This part holds a piezo stack, anchors it, and carries its micron strokes to a friction clamp. Datum, mm: drive axis at the base's seat face; x outward, y back, z up.
- Stack with end insulators: 6 long, 2 (y) × 3 (z). Keep it squeezed with 60 N; take up its length tolerance.
- Clamp: jaws 1.0 apart in y, 12 N, sliding between x −12.6 and −6.0; free height z −0.95 to 1.0.
- Tip bonded to a wall at x −13.1, which is slotted: it steadies the tip but gives along x.
- Seat: x 0 to 2.4, y −1.7 to 4.0, z −6 to 3. M1.6 screws at (y, z) 0.6, −4.3 and 2.7, −2.2, heads 2.4 × 0.5, flush.
- Room round the stack: y −1.7 to 1.4, z −3 to 3.
- A moving rail enters the seat at y above 2.8, z above −0.7. The keel that carries it, y 1.8 to 2.8, ends its travel against this part at x 0.
- Two leads leave at y ±1.5, z 1.2.
- Stiff: cold stroke is 1 µm. Non-magnetic; 300 yearly.

With 1 µm to spend, every joint costs stroke, so rod, spring frame and flange are one piece of titanium grade 5. Holes and nest are made in the solid, then wire cutting frees the profiles. The rod's flanks are lapped and coated against galling.

- **Flange:** the full 2.4 thick, since its bending is lost stroke. One corner is notched for the passing rail.
- **Nest:** 1 deep in the flange, open at the front, so the stack slides in sideways. An M2 thread behind it takes the screw that sets the preload.
- **Frame:** 2.4 × 5.6. Eight slits of 0.35 from alternate sides turn each 1 mm strap into a folded spring with 0.25 ligaments. At 30 N a strap, bending is about 30 × 0.375/0.025 = 450 MPa, below yield.
- **Rod:** 1 × 1.6 and 7.2 long, ending 0.1 from the wall for the bond. The tip is chamfered.

CAD program (CadQuery, mm):

```python
"""Friction rod. Rod, spring frame and flange; the rod lies on the x axis.

The seat face, x = 0 in the brief, is at x = ANCHOR_X = 5.6 here; y and z are the brief's.
FLANGE_Y, LEAD_Z and the constants for screws and rail count from the stage's middle and underside;
DRIVE_Y and DRIVE_Z are taken off them.
"""

import cadquery as cq

SIDE = 16
WALL = 0.5
HALF = SIDE / 2
INNER = HALF - WALL
PLAY = 0.1
ROOM = 0.2
CLEAR_D = 1.8
HEAD_BORE = 2.7
HEAD_SINK = 0.6
ROW_Y, ROW_GAP, BACK_ROW_Z = 5.2, 1, 6.6
RACE_H = 2.6
RACE_T = 1.3
RACE_IN = ROW_Y - ROW_GAP / 2 - RACE_T
SILL_Z = BACK_ROW_Z - RACE_H / 2 - ROOM
DRIVE_Y, DRIVE_Z = 0.6, 6
STACK_L = 5
INSULATOR_T = 0.5
GRUB_D = 2
FLANGE_W, FLANGE_T, FLANGE_Y = 5.5, 2.4, -1  # thick, because its bending takes from the short cold stroke
NEST_L, NEST_R = 1, 0.55  # the stack's end lies in a nest in the flange, which is open to the front
FLANGE_SCREWS = [(1.2, 1.7), (3.3, 3.8)]
FRAME_W, FRAME_H, YOKE_T = 2.4, 5.6, 0.6
STRAP_H, STRAP_T, SLITS, SLIT_W = 1, 0.25, 8, 0.35
ROD_W, ROD_H, ROD_CHAMFER = 1, 1.6, 0.15
ANCHOR_X = HALF - FLANGE_T
FRAME_L = STACK_L + 2 * INSULATOR_T + ROOM - NEST_L
YOKE_X = ANCHOR_X - FRAME_L - YOKE_T
ROD_X = PLAY - INNER
FLANGE_NOTCH = (RACE_IN - ROOM - DRIVE_Y, SILL_Z - DRIVE_Z)  # its inner corner; the back rail passes
LEAD_HOLE = 1
LEAD_PITCH = 3
LEAD_Z = 7.2


def row(count, pitch, middle=0):
    """Evenly spaced places about a middle."""
    return [middle + (i - (count - 1) / 2) * pitch for i in range(count)]


SLIT_PLACES = [(x, side * (FRAME_H - STRAP_H + (-1) ** i * (STRAP_H + 2 * STRAP_T)) / 2)
               for side in (-1, 1) for i, x in enumerate(row(SLITS, SLIT_W + STRAP_T, ANCHOR_X - FRAME_L / 2))]

window = (
    cq.Workplane("XZ")
    .center(ANCHOR_X - FRAME_L / 2, 0)
    .rect(FRAME_L, FRAME_H - 2 * STRAP_H)
    .extrude(FRAME_W, both=True)
)
slits = (
    cq.Workplane("XZ")
    .pushPoints(SLIT_PLACES)
    .slot2D(2 * STRAP_H, SLIT_W, 90)
    .extrude(FRAME_W, both=True)
)
frame = (
    cq.Workplane("XZ")
    .center((YOKE_X + ANCHOR_X) / 2, 0)
    .rect(YOKE_T + FRAME_L, FRAME_H)
    .extrude(FRAME_W / 2, both=True)
    .cut(window)
    .cut(slits)
)

shank = (
    cq.Workplane("XY", origin=(ROD_X, 0, 0))
    .box(YOKE_X - ROD_X, ROD_W, ROD_H, centered=(False, True, True))
    .edges("|Z and <X")
    .chamfer(ROD_CHAMFER)
)

flange_plane = cq.Workplane("YZ", origin=(ANCHOR_X, 0, 0))
notch = (
    flange_plane
    .moveTo(*FLANGE_NOTCH)
    .rect(FLANGE_W, FRAME_H, centered=False)
    .extrude(FLANGE_T)
)
bores = (
    cq.Workplane("YZ", origin=(ANCHOR_X, 0, 0))
    .circle(GRUB_D / 2)
    .pushPoints([(y, LEAD_Z - DRIVE_Z) for y in row(2, LEAD_PITCH)])
    .circle(LEAD_HOLE / 2)
    .extrude(FLANGE_T)
)
flange = (
    cq.Workplane("YZ", origin=(ANCHOR_X, 0, 0))
    .moveTo(FLANGE_Y - DRIVE_Y, PLAY - DRIVE_Z)
    .rect(FLANGE_W, DRIVE_Z + FRAME_H / 2 - PLAY, centered=False)
    .extrude(FLANGE_T)
    .cut(notch)
    .cut(bores)
)

nest = (
    cq.Workplane("XZ", origin=(ANCHOR_X, FRAME_W / 2, 0))
    .rect(2 * NEST_L, FRAME_H - 2 * STRAP_H)
    .extrude(FLANGE_W)
    .edges("|Y")
    .fillet(NEST_R)
)

rod = (
    frame.union(shank).union(flange).cut(nest)
    .copyWorkplane(cq.Workplane("YZ", origin=(HALF, 0, 0)))
    .pushPoints([(y - DRIVE_Y, z - DRIVE_Z) for y, z in FLANGE_SCREWS])
    .cboreHole(CLEAR_D, HEAD_BORE, HEAD_SINK, FLANGE_T)
)
y, z = FLANGE_SCREWS[1]
runout = (
    cq.Workplane("XY", origin=(HALF, y - DRIVE_Y, z - DRIVE_Z))
    .box(2 * HEAD_SINK, HEAD_BORE, HEAD_BORE, centered=(True, False, True))
)
rod = rod.cut(runout)  # the upper head's seat runs out at the back

result = rod
```
